Spent gas in a reactor gathers in a ring-shaped collector and has to reach an exhaust hole that lies mostly inside the ring. This part leads it there. Radii count from the chamber's axis, heights from its floor.
- Exhaust hole in the floor: 36 mm, centred at radius 278 mm
- Collector: channel from radius 290 to 299 mm. Its inner wall, from 287 to 290 mm, has a notch 58.4 mm wide and 22.2 mm high, open below; a coat then adds 0.08 mm to each face
- Two 4 mm pins stand 2.5 mm out of the floor at radius 266 mm, 24.5 mm to each side
- Induction coil above: underside at 35 mm
- Hot hydrogen, ammonia, chlorine and deposits; taken out by hand, after collector and coil
- 80 a year

The shoe is a hood over the exhaust hole, open below and toward the collector. It is milled from graphite and coated with silicon carbide, which stands hot chlorine.

It is 58 mm wide and 22 mm high. With 0.08 mm of coat on each face, about 0.04 mm remains at each side of the notch: it still slides, and little gas escapes. The outer end follows a radius of 290 mm, flush with the inside of the collector's wall, so that it does not narrow the 9 mm channel.

The cavity is 40 mm wide and starts at radius 258 mm, so it clears the near edge of the hole by 2 mm. Roof and back are 3 mm thick. The sides are 9 mm, because they hold the pins: a hole of 4.3 mm leaves 2.35 mm on either side.

Pins and its own weight keep the shoe in place, so it lifts off without tools once collector and coil are out. Its top stays 13 mm below the coil.

The part in CadQuery (millimetres):

```python
"""Exhaust shoe. The chamber's axis is x = y = 0, and its floor lies at z = 130."""

import cadquery as cq

EDGE_R = 3
BORE_R = 303
FLOOR_TOP = 130
COLLECTOR_R = (287, 302)
COLLECTOR_WALL = 3
SHOE_R = 255
SHOE_W = 58
SHOE_TOP = 152
SHOE_MOUTH = 40
SHOE_PIN = (266, 24.5)
PIN_D = 4
PIN_OUT = 2.5
PIN_PLAY = 0.3


def block(xs, width, zs, r):
    """A box between two x and two z, centred on y = 0; r rounds its upright edges."""
    return (
        cq.Workplane("XY", origin=(xs[0], 0, zs[0]))
        .box(xs[1] - xs[0], width, zs[1] - zs[0], centered=(False, True, False))
        .edges("|Z")
        .fillet(r)
    )


floor = cq.Plane(origin=(0, 0, FLOOR_TOP))

collector = (
    cq.Workplane(floor)
    .circle(COLLECTOR_R[0] + COLLECTOR_WALL)
    .extrude(SHOE_TOP - FLOOR_TOP)
)
mouth = block(
    (SHOE_R + COLLECTOR_WALL, BORE_R), SHOE_MOUTH, (FLOOR_TOP, SHOE_TOP - COLLECTOR_WALL), r=8.5
)
pins = (
    cq.Workplane(floor)
    .pushPoints([(SHOE_PIN[0], side * SHOE_PIN[1]) for side in (-1, 1)])
    .circle((PIN_D + PIN_PLAY) / 2)
    .extrude(PIN_OUT + 0.5)
)

shoe = (
    block((SHOE_R, BORE_R), SHOE_W, (FLOOR_TOP, SHOE_TOP), r=EDGE_R)
    .intersect(collector)
    .cut(mouth)
    .cut(pins)
)

result = shoe
```
